Refrigerant boils in this part and cools a chiller's tank of water and glycol by at least 400 W. Datum: tank axis, underside of the floor; z up.

- Tank: 304 stainless, inner radius 85. Two floor holes, 10.2 across, at (35, 0) and (-35, -60), to be closed leak-tight round the part.
- The return tube's tip reaches in to radius 74 at z 61, 157° round from x.
- A strainer, 20 across, stands at (-30, 0) up to z 17; a probe well, 8 across, at (0, -35) up to z 31.
- The liquid may fall to z 118 and must still cover the part.
- Both ends point down at z -134, on the holes' axes. Each takes a 7.94 mm plug, 8 deep, to be brazed. Foam hangs down to z -20 and must not scorch.

Pressure is up to 20 bar, liquid -15 to 25 °C. 2,000 a year.

One unbroken length of tube puts no refrigerant joint under the liquid. I use 304, 10 × 1.2 mm, which fills the floor's holes and welds to the tank.

It is coiled in six turns of 60 mm radius at 13 mm pitch. The coil's outside, at radius 65, clears the return tube's tip by 9 mm, and strainer and well stand inside it. Its top lies at z 115, just under the lowest level. The turns give π × 10 × 2,260 mm = 0.071 m². At 400 W that is 5.6 kW/m², which needs about 11 K between liquid and refrigerant. That estimate is still to be tested.

Both tails run straight down, so the torch works 114 mm below the foam. Their ends are drilled to 8.1 mm, which leaves 0.08 mm round each plug for the braze. The wall there is 0.95 mm, and 20 bar stresses it by under 10 MPa.

The bends have 20 mm radius, twice the tube's diameter.

The part in CadQuery (millimetres):

```python
"""Evaporator. The origin is the centre of the riser's open end, at (35, 0, -134) from the brief's datum.

COIL_TOP and TAIL_Z are heights from the ground under the chiller, 354 below that datum; TANK_X counts from the chiller's middle.
"""

from math import radians, tan
import cadquery as cq

TANK_X = 5
COIL_TUBE = (10, 1.2)
COIL_R, COIL_TURNS, COIL_PITCH, COIL_TOP, COIL_BEND, COIL_LEAD, TAIL_Z = 60, 6, 13, 464, 20, 35, 220  # long tails keep the torch from the jacket
SOCKET_LAP = 8
COIL_SOCKET = 8.1
RISER = (COIL_LEAD, 0)
TAIL = (-COIL_LEAD, -COIL_R)


def run(start, *moves):
    """The corners of a tube's path; each move names the coordinates that change."""
    points = [cq.Vector(*start)]
    for move in moves:
        points.append(cq.Vector(*(move.get(k, v) for k, v in zip("xyz", points[-1].toTuple()))))
    return points


COIL_IN = run((TANK_X + RISER[0], 0, TAIL_Z), dict(z=COIL_TOP), dict(y=-COIL_R), dict(x=TANK_X))
COIL_OUT = run((TANK_X, -COIL_R, COIL_TOP - COIL_TURNS * COIL_PITCH), dict(x=TANK_X + TAIL[0]), dict(z=TAIL_Z))


def centre_line(points, radius):
    """A path with its square corners rounded."""
    edges, start = [], points[0]
    for before, corner, after in zip(points, points[1:], points[2:]):
        heading = (corner - before).normalized()
        bend_start = corner - heading * radius
        bend_end = corner + (after - corner).normalized() * radius
        edges.append(cq.Edge.makeLine(start, bend_start))
        edges.append(cq.Edge.makeTangentArc(bend_start, heading, bend_end))
        start = bend_end
    edges.append(cq.Edge.makeLine(start, points[-1]))
    return cq.Wire.assembleEdges(edges)


def swept(path, start, heading, d, wall, frenet=False):
    """A tube along a path; a helix gets the heading of the straight that it follows."""
    return (
        cq.Workplane(cq.Plane(origin=start, normal=heading))
        .circle(d / 2)
        .circle(d / 2 - wall)
        .sweep(path, isFrenet=frenet, transition="transformed")
    )


# A tube that runs into an upright helix and out again
first, last = ([p - COIL_IN[0] for p in points] for points in (COIL_IN, COIL_OUT))
heading = first[-1] - first[-2]
axis = cq.Plane(origin=first[-1] + cq.Vector(0, COIL_R, 0), xDir=(0, -1, 0), normal=(0, 0, -1))
helix = cq.Wire.makeHelix(COIL_PITCH, COIL_TURNS * COIL_PITCH, COIL_R).moved(axis.location)

coil = (
    swept(centre_line(first, COIL_BEND), first[0], first[1] - first[0], *COIL_TUBE)
    .union(swept(helix, first[-1], heading, *COIL_TUBE, frenet=True))
    .union(swept(centre_line(last, COIL_BEND), last[0], last[1] - last[0], *COIL_TUBE))
)

COIL_MOUTHS = [cq.Vector(0, 0, 0), COIL_OUT[-1] - COIL_IN[0]]

r = COIL_SOCKET / 2
socket = (
    cq.Workplane("XZ")
    .polyline([(0, 0), (r, 0), (r, SOCKET_LAP), (0, SOCKET_LAP + r / tan(radians(59)))])
    .close()
    .revolve(360, (0, 0, 0), (0, 1, 0))
)
for mouth in COIL_MOUTHS:
    coil = coil.cut(socket.translate(mouth))

result = coil
```
